- Joins the two elastic silicone sheets of a soft muscle and shuts in the insulating oil between them.
- All sizes as mounted and stretched, from the middle of the muscle, y up.
- The sheets are 148 mm wide at the clamps and 84 mm at the waist, and run from y = −57 to y = 65, with low horns near the corners up to 3 mm beyond.
- Slack, as they are bonded, the sheets are rectangles 60 mm wide, with 48 mm between the clamp strips and margins of 19 mm above the upper strip and 7 mm below the lower. Both pockets together then cover 40 × 40 mm. At the clamps their sides are drawn out to 46 mm from the middle.
- Ten M4 screws at 15 mm pitch pass through at y = 45 and at y = −45, under clamp strips 14 mm tall.
- The electrodes outside the sheets cover 84 × 63 mm, narrowing to 62 mm at the waist. Oil must lie under at least nine tenths of that.
- The muscle hangs upright, and the oil must stay spread to the top.
- Oil goes in through a needle after bonding and before clamping; the way in is then plugged with sealant.
- The layer stretches with the sheets, about two cycles a second.
- Twenty a year.

Silicone cures onto the silicone sheets and stretches with them, so this is a cast film of the same kind, laser-cut, coated thinly on both faces with the same silicone, uncured, and laid between the sheets to cure. With its coats it is 0.22 mm thick slack, and about 0.11 mm mounted, level with the oil.

The part as drawn is the mounted shape, and about 2.5 times too wide to cut. The film must be cut to the slack sheets' outline, with a 40 × 40 mm opening for both pockets and a band of 1.8 mm across it. At the clamps the middle 40 mm spread 2.3 times and the 10 mm borders 2.8 times, while the heights under the strips stay. So the tracks are cut 0.9 mm wide, and their bulbs 2.2 mm wide and 4 mm high. The screw holes are cut as slots 4.5 mm high, at 3.3, 9.8, 16.3, 22.3 and 27.7 mm on either side of the middle: the inner three 2 mm wide, the outer two 1.6 mm.

The oil space reaches 1 mm beyond the electrodes all round and leaves 10 mm of bond beside the waist. A 3 mm band across the middle splits it into two pockets, each 31 mm high. One pocket 65 mm high would double the oil's head and let it settle at the bottom.

Each pocket has its own needle track, 2 mm wide, running out to the nearer edge at x = 0. There it passes midway between two screws. Just outside the pocket the track widens to a 5 mm bulb, so the cured plug is keyed in and cannot slide out. The clamp then squeezes the rest of the track shut.

The part in CadQuery (millimetres):

```python
"""Bond layer, drawn as mounted and stretched; it is cut smaller, to the slack sizes."""

import cadquery as cq

CAST_OIL = 0.3  # slack; with the two 0.5 mm sheets it makes 1.3 mm between the electrodes
POCKET_THINNING = 2.8  # of the oil, by the stretch; this layer thins 2.1 times, from 0.22 mm, and comes level with it
OIL_T = CAST_OIL / POCKET_THINNING
MUSCLE_W = 148
WAIST_W = 84
WAIST_R = 40
ROW_GAP = 90  # between the screw rows, stretched; 7 mm less than where the load comes to rest
GRIP = 4  # of straight edge beyond each row
TOP_MARGIN = 20
LOW_MARGIN = 12
TOP_HORN = (50, 3)  # from the middle, and above the margin
LOW_HORN = (57, 1.5)
HORN_BASE = 6
MARGIN_SAG = 1
BORDER = 10  # bonded silicone beside the pocket
POCKET = (90, 65)  # width and height, over both
DIVIDER = 3  # bonded band between the two pockets: each is then so low that its oil wets it to the top
TRACK_W = 2  # left by the filling needle
PLUG_D = 5
ROW = (15, 10)
SCREW_HOLE = 4.5


def waist(radius):
    """The two round cutters beside the waist."""
    return (
        cq.Workplane("XY")
        .rarray(WAIST_W + 2 * WAIST_R, 1, 2, 1)
        .circle(radius)
        .extrude(OIL_T, both=True)
    )


def muscle():
    """The waisted outline with its two margins and screw holes."""
    edge = ROW_GAP / 2
    side, root = MUSCLE_W / 2, edge + GRIP
    top, low = edge + TOP_MARGIN, -edge - LOW_MARGIN
    top_x, top_y = TOP_HORN[0], top + TOP_HORN[1]
    low_x, low_y = LOW_HORN[0], low - LOW_HORN[1]
    outline = (
        cq.Workplane("XY")
        .moveTo(side, root)
        .sagittaArc((top_x, top_y), -MARGIN_SAG)
        .lineTo(top_x - HORN_BASE, top)
        .lineTo(HORN_BASE - top_x, top)
        .lineTo(-top_x, top_y)
        .sagittaArc((-side, root), -MARGIN_SAG)
        .lineTo(-side, -root)
        .sagittaArc((-low_x, low_y), -MARGIN_SAG)
        .lineTo(HORN_BASE - low_x, low)
        .lineTo(low_x - HORN_BASE, low)
        .lineTo(low_x, low_y)
        .sagittaArc((side, -root), -MARGIN_SAG)
        .close()
        .extrude(OIL_T / 2, both=True)
    )
    pitch, count = ROW
    screws = (
        cq.Workplane("XY")
        .rarray(pitch, ROW_GAP, count, 2)
        .circle(SCREW_HOLE / 2)
        .extrude(OIL_T, both=True)
    )
    return outline.cut(waist(WAIST_R)).cut(screws)


def oil():
    """The upper pocket; the lower one is the same, turned half round."""
    height = (POCKET[1] - DIVIDER) / 2
    return (
        cq.Workplane("XY")
        .center(0, DIVIDER / 2 + height / 2)
        .rect(POCKET[0], height)
        .extrude(OIL_T, both=True)
        .cut(waist(WAIST_R + BORDER))
    )


def track(end):
    """The filling needle's way into the upper pocket, from y = end, with the plug's bulb."""
    start = POCKET[1] / 2
    bulb = cq.Workplane("XY").center(0, start + PLUG_D).circle(PLUG_D / 2).extrude(OIL_T, both=True)
    return (
        cq.Workplane("XY")
        .center(0, (start + end) / 2)
        .rect(TRACK_W, end - start)
        .extrude(OIL_T, both=True)
        .union(bulb)
    )


opening = oil().union(track(ROW_GAP / 2 + TOP_MARGIN))

result = muscle().cut(opening).cut(opening.rotate((0, 0, 0), (0, 0, 1), 180))
```
